A drone carries a rope's loop on a sliding bolt and drops it when a servo draws the bolt back 17 mm. Along the bolt's axis, with the loop at x = 0, three 6 mm bushes fill 7.3 to 13.3, -13.3 to -7.3 and -41.5 to -35.5 mm; the loop hangs in the gap between the first two. The rope pulls with 50 N, or 240 N when it snags. The servo's 14 mm crank carries a 3 mm pin that reaches in from the side to 0.8 mm short of the axis. It stands at x = -16 when shut and also moves up and down as it swings. To stop the bolt rolling, a fixed 2 mm dog reaches up from below at x = -33.5, to 2.05 mm under the axis. It works outdoors; 120 a year.

The bolt is a beam under the rope and a slide for the servo, so it is 303 stainless bar, ground to 5.95 mm for the bushes.

It is 51.2 mm long. Shut, its tip stands 2.4 mm in the far bush. Drawn 17 mm, the tip is level with the near bush's face and the gap is clear. Both ends are chamfered 0.5 mm, so that the tip finds the far bush again.

Shut, a snagged rope bends it with 240 x 14.6 / 4 = 876 N·mm, which is 42 MPa. Both cuts for the servo and the dog lie behind the near bush, outside that span.

Being drawn is harder on it. After 2.4 mm the tip has left the far bush, and the bolt overhangs the near one with 240 x 7.3 = 1752 N·mm, which is 85 MPa. The rear bush holds the other end down, so the cuts are bent too: at the cross slot, then at x = -16.8, by 1752 x 24.7 / 34.2 = 1265 N·mm. Where the keyway runs into the slot, the section left has a modulus of about 6.6 mm³ against a level pull, so it sees about 190 MPa. Annealed 303 yields at about 240 MPa, so the bolt holds, but neither cut may be made deeper.

The cross slot at x = -16 is 3.2 mm wide and open above and below, so the pin can rise and fall as the crank swings. It stops 0.5 mm short of the axis and leaves more than half the section. The keyway underneath is 2.2 mm wide, with its floor 1.8 mm below the axis, and gives the dog 0.6 mm to spare at each end of the stroke.

The part in CadQuery (millimetres):

```python
"""Release bolt."""

import cadquery as cq

LEAD_IN = 0.5
BUSH_PLAY = 0.05
BOLT_D = 6
BOLT_X = (-41.5, 9.7)
BOLT_TRAVEL = 17
CRANK_PIN_D = 3
CRANK_NOTCH_Y = 0.5
GUIDE_X = -33.5
GUIDE_DOG = (2, 1.5)
KEYWAY_W, KEYWAY_Z, KEYWAY_RUN = GUIDE_DOG[0] + 0.2, -1.8, BOLT_TRAVEL + 1
SERVO_X = -24.5
CRANK_X, KEYWAY_X = SERVO_X + BOLT_TRAVEL / 2, GUIDE_X + BOLT_TRAVEL / 2


def make_release_bolt():
    """The guide screw's dog runs in the keyway underneath, and keeps the cross slot square to the crank pin."""
    bolt = (
        cq.Workplane("YZ", origin=(BOLT_X[0], 0, 0))
        .circle((BOLT_D - BUSH_PLAY) / 2)
        .extrude(BOLT_X[1] - BOLT_X[0])
        .edges("%CIRCLE")
        .chamfer(LEAD_IN)
    )
    crank_notch = cq.Workplane("XY", origin=(CRANK_X, CRANK_NOTCH_Y, 0)).box(
        CRANK_PIN_D + 0.2, BOLT_D, BOLT_D, centered=(True, False, True)
    )
    keyway = (
        cq.Workplane("XY", origin=(KEYWAY_X, 0, KEYWAY_Z))
        .slot2D(KEYWAY_RUN + KEYWAY_W, KEYWAY_W)
        .extrude(-BOLT_D / 2)
    )
    return bolt.cut(crank_notch).cut(keyway)


result = make_release_bolt()
```
